This disc closes the outer side of a magnetic wheel and leads the magnet's flux into the steel plate.

- Datum: the hub's shoulder, z = 0, with z outward.
- Hub: shoulder Ø11.96; a spigot Ø5.46 stands 1.9 mm out of it.
- Ring magnet Ø28 x 8 with a 12 mm bore, glued, its face about 0.1 mm below z = 0.
- Rubber band round the magnet, Ø32; it should stand 0.1 mm proud of the disc.
- An M3 screw with a Ø9 x 0.8 washer holds the wheel to its axle through this disc. At 1 N m it pulls with about 1,670 N, which must not reach the magnet or end on the spigot.
- Rolls on wet, rusty steel.
- 800 a year.

Flux needs a magnetic steel and the wet needs a stainless one; 430 is both. The disc is round, so it is turned from bar and passivated.

The diameter is 31.8 mm, which leaves the band 0.1 mm proud. The disc is 3 mm thick for the flux. A recess 12.5 mm across and 1 mm deep lets the washer in, so the screw's head stands 1 mm less far out. The 2 mm left under the washer is 0.1 mm more than the spigot's length, so the screw clamps the disc and not the spigot.

The force passes straight into the hub's shoulder: 1,670 N on about 72 mm² is 23 MPa. The magnet sits behind its glue line and carries none of it. The 5.5 mm bore centres the disc on the spigot with 0.04 mm of play for the glue.

The model, in FreeCAD:

```python
"""Outer pole disc."""

import FreeCAD as App
import Part
from FreeCAD import Vector

LEAD_IN = 0.3  # chamfer on the bore's mouth and on the rim at z = 0
WHEEL_D = 32
BAND_PROUD = 0.1  # the magnet pulls the band flat, so that rubber as well as steel bears on the plate
DISC_D = WHEEL_D - 2 * BAND_PROUD
OUTER_DISC_T = 3
DISC_CHAMFER = 0.5
RECESS_D, RECESS_DEPTH = 12.5, 1
HUB_SPIGOT_D = 5.5


def circles(part, d, z):
    """The round edges of diameter d at height z."""
    return [e for e in part.Edges if isinstance(e.Curve, Part.Circle)
            and abs(2 * e.Curve.Radius - d) < 1e-3 and abs(e.Curve.Center.z - z) < 1e-3]


def bore(part, at, along, d, depth, lead_in=LEAD_IN):
    """Cuts a flat-ended hole with a chamfered mouth from the part."""
    part = part.cut(Part.makeCylinder(d / 2, depth, at, along))
    if lead_in:
        part = part.cut(Part.makeCone(d / 2 + lead_in, d / 2, lead_in, at, along))
    return part


disc = Part.makeCylinder(DISC_D / 2, OUTER_DISC_T)
disc = disc.makeChamfer(DISC_CHAMFER, circles(disc, DISC_D, OUTER_DISC_T))
disc = disc.makeChamfer(LEAD_IN, circles(disc, DISC_D, 0))
disc = bore(disc, Vector(0, 0, OUTER_DISC_T), Vector(0, 0, -1), RECESS_D, RECESS_DEPTH, 0)
disc = bore(disc, Vector(0, 0, 0), Vector(0, 0, 1), HUB_SPIGOT_D, OUTER_DISC_T)

result = disc.removeSplitter()
Part.show(result)
```
